- The lid of a floor cleaning robot, over its water tank. It carries the screen, which people read standing up.
- Datum: the floor, and the front of the steel body below, which is 478 mm wide and 645 long with a curved nose.
- The body's top edge is 362 high in front, 456 along the sides and 449 at the rear. A 9 mm light strip on each side climbs from 363 high, 230 behind the front, to 444 at 317, runs on level to 572, and must stay visible.
- An inner liner rises to 559 high, from 115 to 578 behind the front.
- Screen: glass 182 × 110 mm, with a module of 166 × 98 behind it. Two speakers, 53 across. A camera barrel, 16.8 across, looks forward at 443 high.
- It swings up 99 degrees about an axis 444 high and 641 behind the front.
- Limits: 550 wide, 660 high.
- 500 a year; no injection moulds over 250 mm.

At this size an injection mould is ruled out, and 500 a year suits vacuum forming over one male tool. The walls are drawn as 3 mm ABS. The hood has about 0.66 m² of skin on a plan of 0.32, so the sheet thins to half as it is drawn: it must start 6 mm thick, and stays thicker on the roof than low on the sides. The sides lean in 1.25 degrees to leave the tool, and the edges are rounded so that the sheet thins less at them.

In plan the hood is 492 × 659 mm, so it drops over the body. The router cuts the rim at 344 high in front and 451 behind. It laps the body's edge by 18 mm at the nose and by 5 along the level sides, and ends 2 above it at the rear. Its slope follows the light strips and leaves them free.

The roof is 600 high, well above the liner. The front face lies 47 degrees from level, turned up to a standing reader. Its window is 170 × 101 mm: the module passes, and the glass laps the edge by 6 mm at the ends and 4.5 above and below. Fields of 2 mm holes, 44 across, let the speakers sound, and a 17 mm hole takes the camera.

The model, in CadQuery:

```python
"""Hood. x runs to the robot's left, y to its tail and z up from the floor; y = 0 lies 322 behind the front of the steel body."""

import math
import cadquery as cq

LEFT = (1, 0, 0)
SIDES = (1, -1)  # left, right
FAR = 400  # reaches past every piece
ROOF = 600
NOSE_R = 480
HOOD_PLAN = (246, -328, 331, 60, 28)
CROWN_PLAN = (232, -318, 321, 54, 22)
COVER_T, HOOD_DRAFT = 3, 1.25
HOOD_FRONT_Z, HOOD_REAR_Z, SHOULDER_Z = 344, 451, 582
HOOD_RIM = [(-FAR, HOOD_FRONT_Z), (-122, HOOD_FRONT_Z, 70), (-8, HOOD_REAR_Z, 95), (FAR, HOOD_REAR_Z)]
FACE_KNEE, FACE_LEAN, SHOULDER_KNEE, SHOULDER_LEAN = -196, 47, -184, 50
SCREEN_DOWN = 100
DISPLAY = (166, 98, 14)
WINDOW, WINDOW_R = (DISPLAY[0] + 4, DISPLAY[1] + 3), 4
GRILLE_X, GRILLE_DOWN, GRILLE_D, GRILLE_HOLE, GRILLE_PITCH = 126, 106, 46, 2, 3.8
EYE_Z, EYE_D = 443, 17


def polar(radius, degrees, centre=(0, 0)):
    return centre[0] + radius * math.cos(math.radians(degrees)), centre[1] + radius * math.sin(math.radians(degrees))


def slope(degrees):
    return math.tan(math.radians(degrees))


def prism(points):
    """A solid right across x with the outline (y, z), rounded where a point has a radius (y, z, r)."""
    body = cq.Workplane("YZ", origin=(-FAR, 0, 0)).polyline([p[:2] for p in points]).close().extrude(2 * FAR)
    for y, z, radius in [p for p in points if len(p) > 2]:
        body = body.edges(cq.selectors.NearestToPointSelector((0, y, z))).fillet(radius)
    return body


def nose_turn(sizes):
    """Degrees from the nose to where its arc runs into the corner."""
    return math.degrees(math.asin((sizes[0] - sizes[3]) / (NOSE_R - sizes[3])))


def plan(sizes, inset, z):
    """A plan at height z: an arc at the nose and four round corners."""
    half, nose, tail, corner, rear = sizes
    turn, centre = nose_turn(sizes), (0, nose + NOSE_R)
    hub = polar(NOSE_R - corner, turn - 90, centre)
    arc = [polar(corner - inset, a, hub) for a in (turn - 90, turn / 2 - 45, 0)]
    other = [(-x, y) for x, y in arc[::-1]]
    x, y, r = half - rear, tail - rear, rear - inset  # centre and radius of the rear corner
    return (
        cq.Workplane(origin=(0, 0, z))
        .moveTo(*other[-1])
        .threePointArc((0, nose + inset), arc[0])
        .threePointArc(arc[1], arc[2])
        .lineTo(x + r, y)
        .threePointArc(polar(r, 45, (x, y)), (x, y + r))
        .lineTo(-x, y + r)
        .threePointArc(polar(r, 135, (-x, y)), (-x - r, y))
        .lineTo(*other[0])
        .threePointArc(other[1], other[2])
        .wire()
        .val()
    )


def rim_of(faces):
    """The edges round a group of faces."""
    edges = [e for f in faces for e in f.Edges()]
    return [e for e in edges if sum(e.isSame(other) for other in edges) == 1]


FACE = cq.Plane(
    origin=(0, FACE_KNEE, ROOF),
    xDir=LEFT,
    normal=(0, -math.sin(math.radians(FACE_LEAN)), math.cos(math.radians(FACE_LEAN))),
)
GRILLE = [(GRILLE_PITCH * (i + j % 2 / 2), GRILLE_PITCH * j * math.sqrt(3) / 2) for j in range(-7, 8) for i in range(-7, 8)]
GRILLE = [p for p in GRILLE if math.hypot(*p) < (GRILLE_D - GRILLE_HOLE) / 2]


def hood_inset(z):
    """How far the hood's inner face lies inside its plan at height z."""
    return COVER_T + (z - HOOD_FRONT_Z) * slope(HOOD_DRAFT)


def hood_tier(sizes, top, knee, lean, blend, edge, wall, low):
    walls = cq.Solid.makeLoft([plan(sizes, hood_inset(z) - COVER_T + wall, z) for z in (low, ROOF + 20)], True)
    y, z = knee + wall * slope(lean / 2), top - wall
    crest = [(FAR, z), (y, z, blend - wall), (y - 200, z - 200 * slope(lean))]
    tier = cq.Workplane(obj=walls).intersect(prism(crest + [(y - 200, 200), (FAR, 200)]))
    rim = rim_of([f for f in tier.faces().vals() if f.normalAt().z > 0.3])
    return tier.newObject(rim).fillet(edge - wall)


def hood_body(wall, low):
    """The hood as one solid, wall inside its skin: a shoulder, and the crown with the face."""
    shoulder = hood_tier(HOOD_PLAN, SHOULDER_Z, SHOULDER_KNEE, SHOULDER_LEAN, 40, 7, wall, low)
    crown = hood_tier(CROWN_PLAN, ROOF, FACE_KNEE, FACE_LEAN, 55, 7, wall, low + 5)
    body = shoulder.union(crown)
    # the crown meets the shoulder along the edges that lie on both skins
    skins = [tier.val().Shells()[0] for tier in (shoulder, crown)]
    seam = []
    for e in body.edges().vals():
        middle = cq.Vertex.makeVertex(*e.positionAt(0.5).toTuple())
        if all(skin.distance(middle) < 0.01 for skin in skins):
            seam.append(e)
    return body.newObject(seam).fillet(2.5 + wall)


hood = hood_body(0, HOOD_FRONT_Z - 4).cut(hood_body(COVER_T, HOOD_FRONT_Z - 14))
hood = hood.cut(prism(HOOD_RIM + [(FAR, 300), (-FAR, 300)]))

behind_face = cq.Workplane(FACE).workplane(offset=-2 * COVER_T)
window = cq.Sketch().push([(0, -SCREEN_DOWN)]).rect(*WINDOW).reset().vertices().fillet(WINDOW_R).reset()
hood = hood.cut(behind_face.placeSketch(window).extrude(4 * COVER_T))

grilles = (
    cq.Workplane(FACE)
    .workplane(offset=-2 * COVER_T)
    .pushPoints([(side * GRILLE_X + x, y - GRILLE_DOWN) for side in SIDES for x, y in GRILLE])
    .circle(GRILLE_HOLE / 2)
    .extrude(4 * COVER_T)
)
hood = hood.cut(grilles)

eye = cq.Workplane("XZ", origin=(0, CROWN_PLAN[1] - 2, EYE_Z)).circle(EYE_D / 2).extrude(-12)
hood = hood.cut(eye)

result = hood
```
